On a marking robot, the height of the spray nozzle sets the line's width. The nozzle's block hangs on this stem, which slides in a clamp. Datum: the clamp's lower face.

- The clamp's bore is 8 mm, 75 mm long and open at the top. An M4 thumb screw, 5 mm above the datum, presses on the stem from the front.
- The block has an 8 mm bore, 14 mm deep, with an M4 set screw 7 mm above its floor, also from the front. The block must not turn.
- The bore's floor travels from 16 to 89 mm below the datum, and the stem itself stops it at both ends.
- A cover lies 90 mm above the datum.
- A stone may push the nozzle's tip rearward with 100 N. The tip is 35 mm below the bore's floor.
- Water-borne paint, daily.
- 150 a year.

At the lowest setting the tip is 124 mm below the clamp, so a stone bends the stem with 12.4 N m. A flat has to run there for the thumb screw, and the 7.96 mm section is left with about 36 mm³: roughly 350 MPa. Ordinary stainless bar would stay bent. Hardened and tempered 420 bears it and resists paint, and its hard face isn't scored by the screw.

The length is 102 mm. At the top setting it stays 4 mm below the cover, and at the bottom 13 mm remain in the clamp.

Both flats lie 2.5 mm from the axis. The long one measures 77 mm, the 73 mm of travel plus the screw's own 4 mm, so its ends are the stops. The short one, 6 mm long, takes the block's set screw and keeps the block square.

It is bright bar with turned ends. The flats are milled before hardening, and grinding comes last.

The model, in build123d:

```python
"""Stem. Hardened. The thumb screw runs on the long flat, whose ends stop the block.

z = 0 is the stem's lower end, on the floor of the block's bore; x points forward.
The constants' heights count from the ground: the clamp's lower face is at 158, and the stem's lower end is set 24 below it.
NOZZLE_RANGE counts downward from that setting.
"""

from build123d import *

STEM_D = 8
STEM_FLAT = 2.5
STEM_Z = (134, 236)
NOZZLE_RANGE = (-8, 65)
THUMB_Z = 163
LOW = (Align.CENTER, Align.CENTER, Align.MIN)
CUT = Mode.SUBTRACT


def slab(x, y, z):
    return Solid.make_box(x[1] - x[0], y[1] - y[0], z[1] - z[0], Plane((x[0], y[0], z[0])))


STEM_PLAY, STEM_SCREW_Z = 0.04, 141
STEM_FLATS = [(STEM_SCREW_Z - 3, STEM_SCREW_Z + 3), (THUMB_Z - 2 + NOZZLE_RANGE[0], THUMB_Z + 2 + NOZZLE_RANGE[1])]

with BuildPart() as stem:
    Cylinder((STEM_D - STEM_PLAY) / 2, STEM_Z[1] - STEM_Z[0], align=LOW)
    chamfer(stem.edges().filter_by(GeomType.CIRCLE), 0.5)
    add([slab((STEM_FLAT, STEM_D), (-STEM_D, STEM_D), (low - STEM_Z[0], high - STEM_Z[0])) for low, high in STEM_FLATS], mode=CUT)

result = stem.part
```
